In the flooded nose of a river-cleaning vehicle, a pump pushes water through a filter in a clear bowl. This part joins pump, bowl and outlet.

Positions are from its back plane and centre.

- Two hull posts with M4 threads meet the back plane, 22 mm above and below centre.
- Pump: axis 21 mm to port, 34 mm diameter, 10 mm spout 4 mm long, sealed by an O-ring 11 × 2. Its two M3 threads lie 11.5 mm above and below its axis.
- Bowl: axis 21 mm to starboard, 44 mm outside, 38 mm inside, sealed at its rim by an O-ring 40 × 1.5. One central M4 screw pulls it on.
- Filter elements: 18 mm bore, 30 mm outside, between flat soft rings. Water flows inward to the core.
- Outlet: a 10 mm hull passage behind the bowl's axis, whose O-ring 11 × 2 sits in the hull.
- Pressure 0.3 bar. Ten a year.

Water has to cross from the pump to the outside of the elements, then return from their core to the hull. That takes a blind 6 mm cross passage inside a 14 mm plate. Drilled, it would need a plugged end; powder-printed in PA12 it needs neither plug nor support.

On the bowl side a 37.7 mm spigot, 3 mm long, centres the bowl. A 17.7 mm nipple stands 17 mm out to centre the elements, tapered at its tip so that they slide on. An M4 insert in the nipple's end takes the bowl's screw, and four 2.6 mm holes round it lead the filtrate back to a 10 mm bore behind.

The rim's groove is 1.2 mm deep, so the 1.5 mm cord is squeezed 20%. At 0.3 bar the bowl pushes off with only 0.03 × π/4 × 43.6² = 45 N, which one M4 screw holds. The pump's ring sits in a 1.6 mm recess, also at 20%.

The model, in build123d:

```python
"""Filter head. Leads the pump's water to the outside of the two elements, and from their core to the hull's outfall behind it.

Drawn where it sits in the vehicle: x runs aft, y to starboard, z up, and the centre of the back plane lies at (106, 0, 69).
"""

from build123d import *

PORT, STARBOARD = -1, 1
SIDES = (PORT, STARBOARD)
FORE = (-1, 0, 0)
AFT = (1, 0, 0)
PLAY = 0.3
LEAD_IN = 0.4
CLEAR = {3: 3.4, 4: 4.5, 5: 5.5, 10: 10.5}  # clearance holes by thread
INSERT_L = {3: 6, 4: 8, 5: 8}  # heat-set inserts by thread
POST_D = 9
FILTER_X, FILTER_T, FILTER_Y, FILTER_Z, FILTER_POST = 92, 14, 21, 69, 22
FILTER_SCREWS = [(0, FILTER_Z + way * FILTER_POST) for way in SIDES]
BILGE_D = 34
BILGE_SPOUT = 10
BILGE_SCREW_R = 11.5
PASSAGE_D = 6
BOWL_BORE = 38
BOWL_SEAT_D = 49
SPIGOT_L = 3
RING_SEAT_D = 15.8
RING_SEAT_DEPTH = 1.6
BOWL_RING, BOWL_CORD, BOWL_GROOVE = 40, 1.5, (2.1, 1.2)  # O-ring 40 x 1.5; width and depth of its groove
FINE_BORE = 18
COARSE_D = 30
NIPPLE_Z = 17
NIPPLE_LEAD = (3, 1)
OUTLET_R = 5.3
OUTLET_D = 2.6
OUTFALL_D = 8


def across(x):
    """The plane square to the keel at x: its own x is the vehicle's y, its y is z, and it faces aft."""
    return Plane.YZ.offset(x)


def facing(at, way):
    """A place whose z points along way."""
    return Location(Plane(origin=at, z_dir=way, x_dir=(1, 0, 0) if abs(way[0]) < 0.9 else (0, 1, 0)))


def on(x, spots, way):
    """Places at (y, z) spots in the plane at x."""
    return [facing((x, y, z), way) for y, z in spots]


def bore(places, d, depth, lead=0):
    """Sinks a hole at each place into the part that is being built, with a lead-in at its mouth."""
    mouth = [(d / 2, -lead), (d / 2 + lead, 0)] if lead else [(d / 2, 0)]
    with Locations(*places):
        add(turned([(0, 0), (0, -depth), (d / 2, -depth), *mouth]), mode=Mode.SUBTRACT)


def insert_holes(places, thread):
    bore(places, thread + 1, INSERT_L[thread] + 1.5, LEAD_IN)


def turned(profile):
    """A solid of revolution about z, from (radius, z) corners."""
    with BuildPart() as body:
        with BuildSketch(Plane.XZ):
            Polygon(*profile, align=None)
        revolve(axis=Axis.Z)
    return body.part


def block(x, y, z, mode=Mode.ADD):
    """A box between two values each of x, y and z, in the part that is being built."""
    with Locations((sum(x) / 2, sum(y) / 2, sum(z) / 2)):
        Box(*(abs(b - a) for a, b in (x, y, z)), mode=mode)


def span(middle, size):
    return middle - size / 2, middle + size / 2


def filter_place(side, z=0):
    """On the front of the filter head, facing forward: the pump to port, the bowl to starboard."""
    return facing((FILTER_X - z, side * FILTER_Y, FILTER_Z), FORE)


def bilge_screw_places():
    return on(FILTER_X + FILTER_T, [(-FILTER_Y, FILTER_Z + way * BILGE_SCREW_R) for way in SIDES], AFT)


inlet_y = FILTER_Y - (BOWL_BORE + COARSE_D) / 4 + LEAD_IN
with BuildPart() as head:
    with BuildSketch(across(FILTER_X)):
        with Locations((-FILTER_Y, FILTER_Z)):
            Circle(BILGE_D / 2)
        with Locations((FILTER_Y, FILTER_Z)):
            Circle(BOWL_SEAT_D / 2)
        with Locations((0, FILTER_Z)):
            SlotCenterToCenter(2 * FILTER_POST, POST_D + 2, rotation=90)
            Rectangle(2 * FILTER_Y, BILGE_D - 4)
    extrude(amount=FILTER_T)
    with BuildSketch(Plane(filter_place(STARBOARD))):
        Circle((BOWL_RING + BOWL_CORD + BOWL_GROOVE[0]) / 2)
        Circle((BOWL_RING + BOWL_CORD - BOWL_GROOVE[0]) / 2, mode=Mode.SUBTRACT)
    extrude(amount=-BOWL_GROOVE[1], mode=Mode.SUBTRACT)
    with Locations(filter_place(STARBOARD)):
        spigot, nipple = (BOWL_BORE - PLAY) / 2, (FINE_BORE - PLAY) / 2
        add(turned([(0, 0), (spigot, 0), (spigot, SPIGOT_L - LEAD_IN), (spigot - LEAD_IN, SPIGOT_L), (nipple, SPIGOT_L),
                    (nipple, NIPPLE_Z - NIPPLE_LEAD[0]), (nipple - NIPPLE_LEAD[1], NIPPLE_Z), (0, NIPPLE_Z)]))
    block((FILTER_X - SPIGOT_L, FILTER_X), (inlet_y - 4, inlet_y + 1.5), span(FILTER_Z, 8), Mode.SUBTRACT)
    block((FILTER_X, FILTER_X + FILTER_T - 3), span(inlet_y, 3), span(FILTER_Z, 8), Mode.SUBTRACT)
    bore([facing((FILTER_X + FILTER_T - 3 - PASSAGE_D / 2 - LEAD_IN, inlet_y, FILTER_Z), (0, 1, 0))], PASSAGE_D, inlet_y + FILTER_Y)
    bore([filter_place(PORT)], RING_SEAT_D, RING_SEAT_DEPTH)
    bore([filter_place(PORT)], BILGE_SPOUT + PLAY, FILTER_T - 3)
    bore([filter_place(STARBOARD, NIPPLE_Z) * p for p in PolarLocations(OUTLET_R, 4, 45)], OUTLET_D, FILTER_T + NIPPLE_Z - 4)
    bore(on(FILTER_X + FILTER_T, [(FILTER_Y, FILTER_Z)], AFT), OUTFALL_D + 2, FILTER_T + SPIGOT_L)
    insert_holes([filter_place(STARBOARD, NIPPLE_Z)], 4)
    bore(bilge_screw_places(), CLEAR[3], FILTER_T)
    bore(on(FILTER_X, FILTER_SCREWS, FORE), CLEAR[4], FILTER_T)

result = head.part
```
